- Closes a service opening in the side of a diesel's crankcase, through which a mechanic reaches the connecting-rod bolts.
- Opening: 268 × 160 mm, divided by an upright bar 30 mm wide, in a flat machined frame of 330 × 226 mm with well-rounded corners.
- The frame has ten M6 threads. From the opening's centre, lengthwise and upright, they are at (±48, ±100), (±142, ±89) and (±152, 0).
- Between cover and frame lies a rubber gasket, 2 mm thick and squeezed to 1.5.
- Inside: hot oil thrown off the crankshaft, with hardly any pressure. It must not weep or drum.
- Outside there is free space for about 38 mm from the frame, up to a sensor's cable and the dipstick's tube.
- Two covers per engine, so 120 a year.

The gasket seals only if the cover's rim stays flat between its bolts, which are up to 96 mm apart. A cast cover can have a thick rim and a shaped middle in one piece. A356 fills such a shape well, and 120 a year suit plain sand moulds with one core for the hollow.

The rim is 326 × 222 mm and 9 mm thick, with its joint face machined. Each bolt sits in a 14 mm spot face that leaves 7 mm of metal, so the head bears square on a rim whose outer face is left as cast.

The middle is domed to 25 mm, with a hollow 18 mm deep behind it and a front wall of 7 mm. A dome is much stiffer than a flat plate of that wall, so it drums less. Its sides slope by 12° and leave the sand easily. A cross and a round centre stand 3.5 mm proud of the dome.

The model, in build123d:

```python
"""Inspection cover, lying on its joint face at z = 0: x runs lengthwise, y is upright on the engine, and z points out of the crankcase."""

from functools import cache
from build123d import *

GASKET = 1.5
CLEAR = {4: 4.5, 5: 5.5, 6: 6.6, 8: 9, 10: 11, 12: 13.5, 16: 17.5, 24: 26}  # clearance holes
X, Y, Z = Vector(1, 0, 0), Vector(0, 1, 0), Vector(0, 0, 1)
ADD = Mode.ADD
CUT = Mode.SUBTRACT
BOTH = (-1, 1)


def outline(points):
    """A closed polygon; a third number rounds that corner."""
    with BuildSketch() as sketch:
        with BuildLine():
            Polyline([p[:2] for p in points], close=True)
        make_face()
        for u, v, radius in (p for p in points if len(p) > 2 and p[2]):
            fillet(sketch.vertices().sort_by_distance((u, v, 0))[0], radius)
    return sketch.sketch


def symmetric(points):
    """An outline from its right half."""
    return outline([*points, *((-p[0], *p[1:]) for p in reversed(points))])


def rect(u0, u1, v0, v1, radius=0.0):
    return outline([(u0, v0, radius), (u1, v0, radius), (u1, v1, radius), (u0, v1, radius)])


def discs(diameter, centres=((0, 0),)):
    with BuildSketch() as sketch:
        with Locations(*centres):
            Circle(diameter / 2)
    return sketch.sketch


def prism(axis, start, end, sketch, mode=ADD, draft=0):
    """Extrudes a sketch along an axis. The sketch is in y, z for "x"; in x, z for "y"; in x, y for "z"."""
    plane, way = {"x": (Plane.YZ.offset(start), X), "y": (Plane.XZ.offset(-start), Y), "z": (Plane.XY.offset(start), Z)}[axis]
    way = way * (1 if end > start else -1)
    if not draft:
        return extrude([plane * face for face in sketch.faces()], abs(end - start), dir=way, mode=mode)
    block = extrude(sketch.faces(), abs(end - start), taper=draft, mode=Mode.PRIVATE)
    return add(plane * (block if way.dot(plane.z_dir) > 0 else block.mirror(Plane.XY)), mode=mode)


def seats(points, normal):
    """Places for screws and fittings: on a face, with z pointing out of it."""
    across = Y if abs(Vector(normal).normalized().X) > 0.9 else X
    return [Location(Plane(p, x_dir=across, z_dir=normal)) for p in points]


def within(frames, places):
    return [frame * place for frame in frames for place in places]


def up(places, *heights):
    return within(places, [Pos(0, 0, h) for h in heights])


def rounds(places, diameter, start, end, mode=ADD):
    """A cylinder at each place, between two heights on its axis."""
    with Locations([place * Pos(0, 0, (start + end) / 2) for place in places]):
        Cylinder(diameter / 2, abs(end - start), mode=mode)


def holes(places, diameter, depth, start=0.0):
    rounds(places, diameter, -start, -depth, CUT)


DOOR_HOLES = [*((s * x, t * z) for x, z in ((48, 100), (142, 89)) for s in BOTH for t in BOTH), (-152, 0), (152, 0)]
DOOR_BOLTS = seats([(x, y, GASKET + 7) for x, y in DOOR_HOLES], Z)


def door_room():
    """The hollow of an inspection cover, which a core forms."""
    with BuildPart() as room:
        prism("z", 0, 18, rect(-134, 134, -80, 80, 26), draft=12)
        fillet(room.edges().group_by(Axis.Z)[-1], 4)
    return room.part


@cache
def door_casting():
    with BuildPart() as cover:
        prism("z", 9, 25, rect(-141, 141, -87, 87, 32), draft=12)
        fillet(cover.edges().group_by(Axis.Z)[-1], 8)
        prism("z", 0, 9, rect(-163, 163, -111, 111, 38), draft=3)
        fillet(cover.faces().filter_by(Plane.XY).sort_by(Axis.Z)[1].inner_wires()[0].edges(), 3)
        add(door_room(), mode=CUT)
        arms = symmetric([(1, 26), (114, 67, 4), (119, 58, 4), (46, 0), (119, -58, 4), (114, -67, 4), (1, -26)])
        prism("z", 24, 28.5, arms + discs(102))  # raised cross and centre
        chamfer(cover.edges().group_by(Axis.Z)[-1], 3)
    return cover.part


def door_holes():
    places = up(DOOR_BOLTS, -GASKET)
    rounds(places, 14, 0, 5, CUT)
    holes(places, CLEAR[6], 7)


with BuildPart() as cover:
    add(door_casting())
    door_holes()

result = cover.part
```
